A pool robot shows its state with a blue lamp inside the hull. The owner must see the light from the poolside but not the works behind it.

Measure from the horizontal axis about which the nose is curved:
- The nose wall is ASA, 2.5 mm thick, with an outer radius of 299 mm.
- Its opening is an upright slot 12 mm wide with round ends, from 112.5 to 176.5 mm above the axis, cut straight through horizontally. Its outer edge has a 0.9 mm chamfer.
- The inside of the wall is clear for 8 mm round the slot and 10 mm behind it.
- The lamp sits about 90 mm behind the wall, 114 mm above the axis.
- Water stands on both sides, so there is no pressure across the part.
- The nose may be knocked when the robot is carried or stored.
- 20,000 a year.

Light has to pass and the interior has to stay hidden, so I mould this in smoked polycarbonate, which also takes knocks. With water on both sides it needs no seal, only a firm seat.

The pane is 11.7 × 63.7 mm, which leaves 0.15 mm all round in the slot. Its face follows the nose but lies 0.9 mm under it, at the foot of the chamfer, so a flat surface touches the nose and not the pane. Behind it a flange reaches 4 mm past the slot on every side. It is 1.6 mm thick and curved to the inner radius of 296.5 mm, so it lies flat on the wall and can be welded there from behind. A blow from outside pushes on that weld, which both sides and both ends of the flange share. On a smooth flange an ultrasonic weld would start unevenly and hold poorly, so a pointed ridge that melts first, 0.5 mm high and 1 mm wide at its foot, runs round the middle of the flange's 4 mm. It is broken for 4 to 5 mm at each of the four corners, as the weld needn't seal. Melted, it spreads to less than 0.1 mm between flange and wall.

CAD program (build123d, mm):

```python
"""Window. x runs across the nose, y to the rear and z up; the axis about which the nose is curved lies at y = 223, z = 32."""

from functools import cache
from build123d import *

WALL = 2.5
NOSE_CENTRE, NOSE_R = (223, 32), 299
WINDOW_WIDTH = 12
WINDOW_Z = (144.5, 208.5)
WINDOW_SUNK = 0.9
RIDGE, RIDGE_LINE = 0.5, 2  # height of the weld ridge, and how far outside the slot its tip runs


def both(x):
    return -x, x


def grown(span, by):
    return span[0] - by, span[1] + by


@cache
def behind_nose(depth):
    return Plane.YZ * Pos(*NOSE_CENTRE, -200) * Solid.make_cylinder(NOSE_R - depth, 400)


def window_slot(margin):
    """The slot of the status window, along y."""
    half, (low, high) = WINDOW_WIDTH / 2 + margin, grown(WINDOW_Z, margin)
    block = Solid.make_box(2 * half, high - low, 80, Plane((-half, low, 0)))
    with BuildPart() as part:
        add(Plane.XZ * block.fillet(half - 0.01, block.edges().filter_by(Axis.Z)))
    return part.part


def weld_ridge():
    """Pointed ridges on the flange's front, along both sides and across both ends; they melt first in welding."""
    r, (y, z) = NOSE_R - WALL, NOSE_CENTRE
    with BuildPart() as part:
        for x in both(WINDOW_WIDTH / 2 + RIDGE_LINE):  # the sides follow the nose
            for start, r0, r1 in ((x - 2 * RIDGE, r - RIDGE, r + RIDGE), (x, r + RIDGE, r - RIDGE)):
                add(Plane.YZ * Pos(y, z, start) * Solid.make_cone(r0, r1, 2 * RIDGE))
        with BuildSketch(Plane.YZ):  # the ends run straight across
            for end in grown(WINDOW_Z, RIDGE_LINE):
                up = end - z
                fore = (r**2 - up**2) ** 0.5
                at = lambda reach, side: (y - (reach * fore + side * up) / r, z + (reach * up - side * fore) / r)
                Polygon(at(r + RIDGE, 0), at(r - RIDGE, 2 * RIDGE), at(r - RIDGE, -2 * RIDGE), align=None)
        extrude(amount=WINDOW_WIDTH / 2, both=True)
        add(window_slot(4 - RIDGE), mode=Mode.INTERSECT)
    return part.part


with BuildPart() as pane:
    add(window_slot(-0.15))
    add(behind_nose(WINDOW_SUNK), mode=Mode.INTERSECT)
    with BuildPart():  # flange behind the nose
        add(window_slot(4))
        add(behind_nose(WALL), mode=Mode.INTERSECT)
    add(weld_ridge())
    add(behind_nose(WALL + 1.6), mode=Mode.SUBTRACT)

result = pane.part
```
